The rotating column of a tool carousel joins a drive wheel below to a tool disc 235 mm above it. Heights count from the wheel's top face. The column runs on two bearings, 55 mm outside and 13 mm wide, at 3 to 16 mm and 96 to 109 mm, on a fixed shaft. Two spacer tubes 80 mm long, one inside the other, keep the bearings' rings apart; the outer one is 54.8 mm across. The wheel's 55 mm spigot enters from below and clamps the bearings' outer rings. A 36 mm washer and its screw hold the inner rings and are fitted from above. The disc is 9 mm thick and has a 55 mm centre bore.

Tools on one side put 52 N m of tilt on the bearings, and indexing peaks at 19.3 N m. An inductive sensor 20 mm up, its face 50 mm from the axis, must see one steel target per turn. The whole magazine has a mass limit. 200 a year, in dust.

Height makes this part heavy, so I choose aluminium 6061-T6: 2.8 kg, where steel would be 8.1. It is turned from tube, 90 mm across.

Both 55 mm seats are bored in one pass so that they are in line. Between them the bore opens to 55.6 mm, so the upper bearing slides freely to its place. Above the seats it narrows to 45 mm. That leaves a 5 mm shoulder for the upper ring and still passes the 36 mm washer and a key. The tilt puts 52 / 0.093 = 560 N on each bearing.

At the top a 55 mm spigot, 6 mm high, centres the disc without reaching its upper face. Each end has four M6 threads and a dowel hole on a 36 mm radius, the middle of the end face. Threads in aluminium go 18 mm deep. The two dowel holes are in line, so the disc's stations match the wheel's.

A radial M6 thread takes a steel screw as the sensor's target.

The model, in OpenSCAD:

```openscad
// Hub.

$fn = 192;

STATIONS = 8;
STEP = 360 / STATIONS;
EDGE = 0.5;  // chamfer on turned ends and on the mouths of seats
SPIGOT_PLAY = 0.01;
PITCH = [[4, 0.7], [5, 0.8], [6, 1], [8, 1.25], [10, 1.5]];
WHEEL_T = 15;
WHEEL_Z = 25;
BEARING_D = 55;
BEARING_W = 13;
SPACER_L = 80;
BEARING_Z = [43, 43 + BEARING_W + SPACER_L];
STACK_TOP = BEARING_Z[1] + BEARING_W;
WAIST_Z = [BEARING_Z[0] + BEARING_W + 2, BEARING_Z[1] - 2];
WAIST_RAMP = 2;
DOWEL_D = 5;
DOWEL_DEPTH = 10;
DOWEL_TIGHT = 0.02;
DOWEL_SEAT = DOWEL_D - DOWEL_TIGHT;
HUB_D = 90;
HUB_L = 235;
HUB_BORE = 45;
HUB_SPIGOT_D = 55;
HUB_SPIGOT_H = 6;
HUB_BOLT_R = 36;
HUB_BOLTS = 4;
HUB_THREAD = 18;
HUB_Z = WHEEL_Z + WHEEL_T;
HUB_SEAT = STACK_TOP - HUB_Z;
HUB_RELIEF_D = 55.6;  // between the bearings
HUB_RELIEF_Z = [for (z = WAIST_Z) z - HUB_Z];
HOME_ANGLE = 135;
HOME_H = 60;
HOME_THREAD = 10;
eps = 0.01;

function drilled_depth(size, thread) = thread + 3 * lookup(size, PITCH);

// What a drill, or a drill and a tap, take out below z = 0.
module blind_hole(d, depth, tapped = false) {
    r = tapped ? (d - lookup(d, PITCH)) / 2 : d / 2;
    deep = tapped ? drilled_depth(d, depth) : depth;
    rotate_extrude()
        polygon([[0, -deep - r / tan(59)], [r, -deep], [r, eps], [0, eps]]);
    if (tapped)
        translate([0, 0, -depth])
            cylinder(d = d, h = depth + eps);
}

// Bolt and dowel holes of one end face, below z = 0.
module end_holes() {
    for (i = [0 : HUB_BOLTS - 1])
        rotate([0, 0, 360 * i / HUB_BOLTS])
            translate([HUB_BOLT_R, 0, 0])
                blind_hole(6, HUB_THREAD, tapped = true);
    rotate([0, 0, STEP])
        translate([HUB_BOLT_R, 0, 0])
            blind_hole(DOWEL_SEAT, DOWEL_DEPTH);
}

module turned_body() {
    outer = HUB_D / 2;
    spigot = (HUB_SPIGOT_D - SPIGOT_PLAY) / 2;
    top = HUB_L + HUB_SPIGOT_H;
    bore = HUB_BORE / 2;
    seat = BEARING_D / 2;
    relief = HUB_RELIEF_D / 2;
    lower = HUB_RELIEF_Z[0];
    upper = HUB_RELIEF_Z[1];
    rotate_extrude()
        polygon([
            // outside, going up
            [seat + EDGE, 0], [outer - EDGE, 0], [outer, EDGE],
            [outer, HUB_L - EDGE], [outer - EDGE, HUB_L],
            [spigot, HUB_L], [spigot, top - EDGE], [spigot - EDGE, top],
            // inside, going down
            [bore, top], [bore, HUB_SEAT], [seat, HUB_SEAT],
            [seat, upper], [relief, upper - WAIST_RAMP],
            [relief, lower + WAIST_RAMP], [seat, lower],
            [seat, EDGE]
        ]);
}

module hub() {
    difference() {
        turned_body();
        mirror([0, 0, 1])
            end_holes();
        translate([0, 0, HUB_L])
            end_holes();
        rotate([0, 0, HOME_ANGLE])
            translate([HUB_D / 2, 0, HOME_H - HUB_Z])
                rotate([0, 90, 0])
                    blind_hole(6, HOME_THREAD, tapped = true);
    }
}

hub();
```
